Needed: the block that joins a drone's side arm to its frame. It holds the arm's carbon stub, 50 mm outside and 46 inside, for good, and meets an upright beam and two decks.

Datum: the point where the arm's axis meets the beam's outer face; x runs out along the arm, which leans 12° from square to the beam. Four M5 screws come through the beam at ±17 along it and ±25 in height. The decks lie 69.85 mm apart, above and below, with M5 screws at x = 24 and 58, y = ±30, and 8 mm dowels at x = 29, y = ±19. A 22 mm cable plug must pass through. Two M4 screws of the cable's gland stand 3 mm out of the beam's outer face, at ±17 along it and level with the arm's axis; the block must clear them. During assembly the stub's roll angle must be held, from above on every arm.

The rotor lifts up to 560 N at x = 978. 600 a year.

The moment at the beam is 560 N x 0.978 m = 548 N m. Four screws in a thin beam can't take that alone, so most of it should go into the decks. The block therefore fills the height between them and has flanges 74 mm wide and 9 mm thick for their screws and dowels. Between the flanges it narrows to 50 mm and swells to 57 mm round the tube, which leaves 3.4 mm of wall.

That section is constant along the arm. At 600 a year an extrusion die in 6061 pays, and saves milling the waist. Each piece is sawn, its seat turned, its back milled to the 12° mitre, and its threads tapped in a jig.

The seat is 50.2 mm in bore, for a glue gap of 0.1 mm, and 60 mm deep. An 8 mm floor stops the tube; its 44 mm hole passes the plug and clears the gland's screws by 2.8 mm. M5 peg holes at top and bottom let one piece serve every corner. The dowel holes are reamed at assembly, through the decks.

CAD program (CadQuery, mm):

```python
"""Side root."""

import cadquery as cq

BEAM_H = 69.85
HALF_H = BEAM_H / 2
DOWEL_D = 8
DOWEL_PRESS = 0.02
DOWEL_DEPTH = 13
ROOT_DOWEL = (29, 19)
GLUE_BORE = 50.2
SWEEP = 12
ROOT_L, ROOT_W, ROOT_FLOOR, ROOT_WAY, ROOT_R, ROOT_WAIST, ROOT_FLANGE = 68, 74, 8, 44, 28.5, 50, 9
ROOT_DECK_SCREWS = [(x, y) for x in (24, 58) for y in (-30, 30)]
ROOT_WEB_SCREWS = [(x, z) for x in (-17, 17) for z in (-25, 25)]
ROOT_PEG_X = 41
PITCH = {3: 0.5, 4: 0.7, 5: 0.8, 6: 1, 8: 1.25}


def drill(face, d, depth, places):
    """Cylinders from a workplane; a negative depth runs against its normal."""
    return face.pushPoints(places).circle(d / 2).extrude(depth)


def both(values):
    return [sign * v for v in values for sign in (-1, 1)]


def root_section(start, length):
    flanges = [(0, z) for z in both([HALF_H - ROOT_FLANGE / 2])]
    plane = cq.Workplane("YZ", origin=(start, 0, 0))
    return (
        plane.circle(ROOT_R).extrude(length)
        .union(plane.rect(ROOT_WAIST, BEAM_H).extrude(length))
        .union(plane.pushPoints(flanges).rect(ROOT_W, ROOT_FLANGE).extrude(length))
        .edges("|X")
        .filter(lambda e: abs(e.Center().z) < HALF_H - 1 and abs(e.Center().y) < ROOT_R - 1)
        .fillet(2)
        .edges("|X")
        .filter(lambda e: abs(e.Center().y) > ROOT_W / 2 - 0.1)
        .fillet(1)
        .cut(plane.circle(ROOT_WAY / 2).extrude(length))
    )


# the mitred face lies on the beam's web
back = cq.Workplane("YZ").transformed(rotate=(0, SWEEP, 0))

root = root_section(-10, ROOT_L + 10)
root = root.cut(back.rect(200, 200).extrude(-50))

# glue bore with its lead-in
root = root.cut(
    cq.Workplane("YZ", origin=(ROOT_L, 0, 0)).circle(GLUE_BORE / 2).extrude(-(ROOT_L - ROOT_FLOOR))
)
root = root.cut(
    cq.Workplane("XZ")
    .polyline([
        (ROOT_L, 0),
        (ROOT_L, GLUE_BORE / 2 + 0.6),
        (ROOT_L - 0.6, GLUE_BORE / 2),
        (ROOT_L - 0.6, 0),
    ])
    .close()
    .revolve(360, (0, 0, 0), (1, 0, 0))
)

# blind threads in the mitred face
root = root.cut(drill(back, 5, 12, ROOT_WEB_SCREWS))
root = root.cut(drill(back, 5 - PITCH[5], 12 + 3 * PITCH[5], ROOT_WEB_SCREWS))

for side in (-1, 1):
    deck = cq.Workplane("XY", origin=(0, 0, side * HALF_H))
    root = root.cut(drill(deck, 5, -side * (ROOT_FLANGE + 0.2), ROOT_DECK_SCREWS))
    root = root.cut(drill(deck, 5, -side * (HALF_H - 20), [(ROOT_PEG_X, 0)]))
    root = root.cut(
        drill(deck, DOWEL_D - DOWEL_PRESS, -side * DOWEL_DEPTH, [(ROOT_DOWEL[0], y) for y in both(ROOT_DOWEL[1:])])
    )

result = root
```
